Hollow motor axle of a robot's elbow, 3030 rpm, 300 a year. Heights are from the joint's output face.

- A cable tube, 16 mm across, runs through it and turns with the joint's output.
- Gear input: 23 bore with two flats 22 apart, 16.5 to 26.5. It is pushed both ways and must come off for service.
- Shaft seal: 25 bore, 42.3 to 46.3.
- Ball bearings: 25 bore, 7 wide, from 47 and from 80.8.
- Magnet rotor: 28 bore, 57.5 to 77.5, bonded.
- Brake stack: 25 bore, from 89.5, on a loose spacer that stands on the rear bearing's inner ring at 87.8. Its plates have flats 23.5 apart. A nut, 96.6 to 101.6, sets its springs.
- Encoder hub: 23 bore, from 103.5, stopping on the axle's end at 107.8.
- Torque: 2.25 N m from the motor, 2.7 N m in a brake stop.

Every piece that spins with the motor is centred by this axle, so its seats matter more than its strength: 2.7 N m gives about 2 MPa of torsion. I turn it from 42CrMo4, whose edges stand up to repeated service, mill the flats and grind the seats. The seal's lip would wear a groove in it, though: it needs at least 45 HRC, and this steel comes tempered to under 40. So I have the band from 41 to 47 induction-hardened to 50 HRC before grinding.

The diameters step so that each piece goes on from its own end: 23 mm for the gear input, 25 at the bearings, 28 under the rotor, and 25 again for bearing and brake. A collar 31 mm across stops the rotor at 57.5.

The bearings' seats measure 25.01 mm, a press fit. Were both 25 mm lengths that size from end to end, the front bearing would scrape 20 mm along the axle, over the seal's track, and the rear one 15 mm, over the brake's length. So 26.5 to 46.5 and 88 to 103.3 measure 24.97 mm, and the bearings slide up to their seats.

The gear input sits between a shoulder at 26.5 and a snap ring in a groove 0.3 mm deep. That takes thrust both ways and comes apart.

Beyond the rear bearing, flats 23.3 mm apart turn the brake's plates, and an M25 × 1 thread takes the nut. A 22.98 mm seat at the end centres the encoder hub.

The 18 mm bore clears the tube by 1 mm all round and leaves 2 mm of wall at the thinnest flats.

The model, in CadQuery:

```python
"""Medium axle."""

import math
import cadquery as cq

SLIP = 0.04
GLUE = 0.06
PILOT_PLAY = 0.02
LASER_PLAY = 0.2
BEARING_W = 7
CARRIER_LIP = 1.2
KEY_DEEP = 0.75
DISC_T = 0.5
ENCODER_BRIM_T = 1
OPTICAL_H = 1
OPTICAL_GAP = 1

# The nose's ring without lugs, DIN 9925, and its groove
ring_t, ring_deep = 1.2, 0.3
ring_groove = ring_t + 0.1
ring_length = ring_groove + 3 * ring_deep  # with the shoulder behind the groove

# Z runs along the axis from the output face to the cap
web_z, spline_z, seat_z = 14.5, 25.5, 46
axle_d, axle_bore = 25, 18
core_z, carrier_z, board_post = 57.5, 89, 18

nose_d, middle_d = axle_d - 2, axle_d + 3
nose_flats, nose_r = nose_d - 1, nose_d / 2 + 0.005  # k5
cam_z, cam_top = web_z + 2, spline_z + 1
nose_z = cam_z - ring_length
bearing_z = seat_z + 1
boss_top = bearing_z + BEARING_W
rear_z = carrier_z - CARRIER_LIP - BEARING_W
clutch_z = carrier_z + 0.5
key_z, key_flats = clutch_z - 0.3, axle_d - 2 * KEY_DEEP
journal_r = axle_d / 2 + 0.005  # k5
board_z = carrier_z + board_post
disc_z = board_z - OPTICAL_H - OPTICAL_GAP - DISC_T
encoder_z, encoder_seat_r = disc_z - ENCODER_BRIM_T, (nose_d - PILOT_PLAY) / 2
thread_top, axle_top = encoder_z - 0.2, board_z + 0.8


def broken(corners):
    """An outline whose corners (r, z, c) are cut back by c."""
    out = []
    for before, corner, after in zip(corners[-1:] + corners[:-1], corners, corners[1:] + corners[:1]):
        if len(corner) == 2:
            out.append(corner)
            continue
        for other in (before, after):
            part = corner[2] / math.dist(corner[:2], other[:2])
            out.append(tuple(c + (o - c) * part for c, o in zip(corner[:2], other)))
    return out


def axle_outline():
    """The bearings slide up to their press seats. The seal's track is induction-hardened to 50 HRC before it is ground."""
    low, top, bore_r, collar_z = nose_z, axle_top, axle_bore / 2, core_z - 1.5
    r, middle_r, collar_r = journal_r, (middle_d - GLUE) / 2, middle_d / 2 + 1.5
    slide_r, front_low, rear_top = r - 0.02, bearing_z - 0.5, rear_z + BEARING_W + 0.2  # the approaches, and where the press seats begin
    return [
        (bore_r, low), (nose_r, low, 0.3), (nose_r, cam_top),
        (slide_r, cam_top, 0.4), (slide_r, front_low), (r, front_low), (r, boss_top),
        (middle_r, boss_top), (middle_r, collar_z),
        (collar_r, collar_z), (collar_r, core_z),
        (middle_r, core_z), (middle_r, rear_z, 0.3),
        (r, rear_z), (r, rear_top), (slide_r, rear_top), (slide_r, thread_top, 0.5),
        (encoder_seat_r, thread_top), (encoder_seat_r, top, 0.3), (bore_r, top),
    ]


axle = cq.Workplane("XZ").polyline(broken(axle_outline())).close().revolve(360, (0, 0), (0, 1))

# flats that drive the wave generator
nose_y = (nose_flats - SLIP) / 2 + 2
axle = axle.cut(
    cq.Workplane("XY")
    .pushPoints([(0, nose_y), (0, -nose_y)])
    .box(nose_d, 4, cam_top, centered=(True, True, False))
)

# flats that drive the clutch's pressure plates
key_y = (key_flats - LASER_PLAY) / 2 + 2
axle = axle.cut(
    cq.Workplane("XY", origin=(0, 0, key_z))
    .pushPoints([(0, key_y), (0, -key_y)])
    .box(axle_d, 4, axle_top - key_z, centered=(True, True, False))
)

# the snap ring's groove
axle = axle.cut(
    cq.Workplane("XY", origin=(0, 0, cam_z - ring_groove))
    .circle(axle_d / 2)
    .circle(nose_d / 2 - ring_deep)
    .extrude(ring_groove)
)

result = axle
```
